Small swinging blades do the cutting on a robotic mower.

- Each hangs on a screw with a shoulder 5.5 mm in diameter and 1.2 mm long, and must turn freely on it.
- Six pivot on a circle of 83.5 mm radius at 2,800 rpm, and have to sweep at least 215 mm. The guard's wall is at 115 mm radius.
- Two pivot opposite each other on a circle of 28 mm radius at 3,500 rpm. For finger safety their tips must stay within 55.5 mm.
- The same blade serves both discs. When it hits a stone it must be able to fold right back.
- It should cut grass cleanly for weeks, and have a second edge for the owner to use.
- Wet grass and sap.
- Eight per mower: 240,000 a year, plus spares.

The two circles settle the reach. From its pivot the blade extends 25.5 mm, so its corners sweep 219 mm on the large disc and reach a radius of 54.3 on the small one while it points straight out. Swung back by 19°, though, it turns a corner outward: 28 + 27.0 mm, and 0.15 of play in the hole, make 55.2, within the finger limit of 55.5. A blade that extends 26 mm would reach 55.7 there and miss the limit by 0.2 mm. On the small disc, two blades folded toward each other need 27.0 mm each, and the pivots are 56 apart, so they pass.

At 240,000 a year it is stamped from strip. The plain rectangle, 34.5 × 18 mm, wastes little. I take 420 stainless, hardened to 50 HRC, because it holds an edge and resists sap.

It is 0.6 mm thick and weighs about 2.5 g. At 2,800 rpm it pulls on its screw with only 20 N. Thin also cuts with little power, and leaves 0.6 mm of play on the shoulder. The hole is 5.8 mm, so it swings freely, with 6 mm of steel round it.

Both long edges are ground at 20° from one face. Turned over, the blade leads with its fresh edge.

CAD program (FreeCAD, mm):

```python
"""Blade."""

import math
import FreeCAD as App
import Part
from FreeCAD import Vector

# The outer end's corners, swung outward, stay within the small disc's finger limit
BLADE, BLADE_T, BLADE_HOLE, BLADE_BEVEL = (-9, -9, 25.5, 9), 0.6, 5.8, 20

land = BLADE_T / math.tan(math.radians(BLADE_BEVEL))
x0, y0, x1, y1 = BLADE

profile = Part.makePolygon([
    Vector(x0, y0, 0),
    Vector(x0, y1, 0),
    Vector(x0, y1 - land, BLADE_T),
    Vector(x0, y0 + land, BLADE_T),
    Vector(x0, y0, 0),
])
blade = Part.Face(profile).extrude(Vector(x1 - x0, 0, 0))
blade = blade.cut(Part.makeCylinder(BLADE_HOLE / 2, BLADE_T + 2, Vector(0, 0, -1)))

result = blade
Part.show(result)
```
